Link between the shoulder and elbow joints of a clinic robot.

- The two joints' port faces are parallel, on one axis and 293 mm apart.
- On each face stands a ring, 13.5 mm high, with a bore of 92 mm and an outside of 114 mm. The link plugs into both and stops on a lip, 2 mm wide, at the bottom of each bore, level with the port face.
- Ten M4 countersunk screws pass radially through each ring, evenly spaced, 7.8 mm from the port face. The screws of one ring are in line with those of the other, along the link. They must hold the link without play.
- A rubber band, 0.8 mm thick, is then rolled over each ring and hides the screws. It reaches from 2.7 to 13.8 mm from the port face.
- The joints drive it with up to 157 N m in bending.
- Power and data wires pass through inside, from joint to joint.
- The outside is visible and wiped clean, and should blend with the rings.
- 100 a year.

A closed round tube resists bending and twisting from every side and hides the wires. It is sand cast in A356 with a core, held through both open ends, and then turned where it fits.

Each end has a spigot 0.06 mm smaller than the 92 mm bore. Its 9 mm wall gives the M4 screws their thread. At 157 N m the most heavily loaded screw carries about 2 × 157 / (10 × 0.046) = 680 N in shear. A shoulder 14 mm from the end leaves 0.5 mm to the ring, so the link seats on the lip and not on the ring's outer end. The rubber band covers all but 0.2 mm of this gap.

Outside, the tube starts at 115 mm beside the rings and narrows in arcs to 89 mm at the middle. With a 4 mm wall the stress there is about 7 MPa. The wall is therefore set by casting and stiffness, not strength.

The model, in OpenSCAD:

```openscad
// Upper arm.

$fn = 96;

UPPER_ARM = 429;
LEAD_IN = 0.4;
SLIP = 0.03;  // a side, off the spigot: H7/f7 in the ring's bore

// Base, shoulder and elbow joint, size 25. Sizes in _r are radii.
shoulder = 14;
port_x = 68;
neck_r = 57;
// Coupling to the next link
screw = 4;
count = 10;
radial_z = 7.8;
spigot_r = 46;

UPPER_TUBE = UPPER_ARM - 2 * port_x;
UPPER_WAIST = 44.5;
TUBE_WALL = 4;
SPIGOT_WALL = 9;

length = UPPER_TUBE;
waist = UPPER_WAIST;
r = neck_r + 0.5;
flare = [r - 0.2 * (r - waist), shoulder + 0.2 * (length / 2 - shoulder)];
eps = 0.01;

// Points of the arc about a centre, after its start and up to its end.
function arc(centre, start, end, steps) =
    let (
        a = start - centre,
        b = end - centre,
        from = atan2(a.y, a.x),
        turn = atan2(cross(a, b), a * b)
    )
    [for (i = [1:steps]) centre + norm(a) * [cos(from + turn * i / steps), sin(from + turn * i / steps)]];

// Points of the fillet that replaces a corner between two neighbours.
function fillet(before, corner, after, radius, steps = 12) =
    let (
        u = (before - corner) / norm(before - corner),
        v = (after - corner) / norm(after - corner),
        half = acos(u * v) / 2,
        centre = corner + (u + v) / norm(u + v) * radius / sin(half),
        start = corner + u * radius / tan(half),
        end = corner + v * radius / tan(half)
    )
    [start, each arc(centre, start, end, steps)];

// Closes a lower end, drawn from the axis to its flare, with the waist and the same end on top.
module waisted(lower, waist) {
    last = len(lower) - 1;
    start = lower[last];
    rise = length / 2 - start.y;
    sag = start.x - waist;
    waist_r = (rise * rise + sag * sag) / (2 * sag);
    polygon([
        each lower,
        each arc([waist + waist_r, length / 2], start, [start.x, length - start.y], 40),
        for (i = [last - 1:-1:0]) [lower[i].x, length - lower[i].y]
    ]);
}

// Half section of a waisted link with a spigot at each end.
module tube_outside() {
    spigot = spigot_r - SLIP;
    chord = flare - [r, shoulder];
    flare_r = chord * chord / (2 * (r - flare.x));
    waisted([
        [0, 0],
        [spigot - LEAD_IN, 0],
        [spigot, LEAD_IN],
        [spigot, shoulder],
        [r, shoulder],
        each arc([r - flare_r, shoulder], [r, shoulder], flare, 10)
    ], waist);
}

// Half section of its cored hollow.
module tube_inside(past = 0) {
    neck = spigot_r - SPIGOT_WALL;
    inner = flare - [TUBE_WALL, 0];
    foot = [neck, -past];
    step = [neck, shoulder];
    wide = [inner.x + 1.5, shoulder + 12];
    waisted([
        [0, -past],
        foot,
        each fillet(foot, step, wide, 5),
        each fillet(step, wide, inner, 5),
        inner
    ], waist - TUBE_WALL);
}

module radial_bolts() {
    for (k = [0:count - 1])
        rotate([0, 0, 360 * k / count])
            translate([spigot_r, 0, radial_z])
                rotate([0, -90, 0])
                    cylinder(h = SPIGOT_WALL + 1, d = screw, $fn = 48);
}

difference() {
    rotate_extrude($fn = 180)
        difference() {
            tube_outside();
            tube_inside(past = eps);
        }
    radial_bolts();
    translate([0, 0, length])
        rotate([180, 0, 0])
            radial_bolts();
}
```
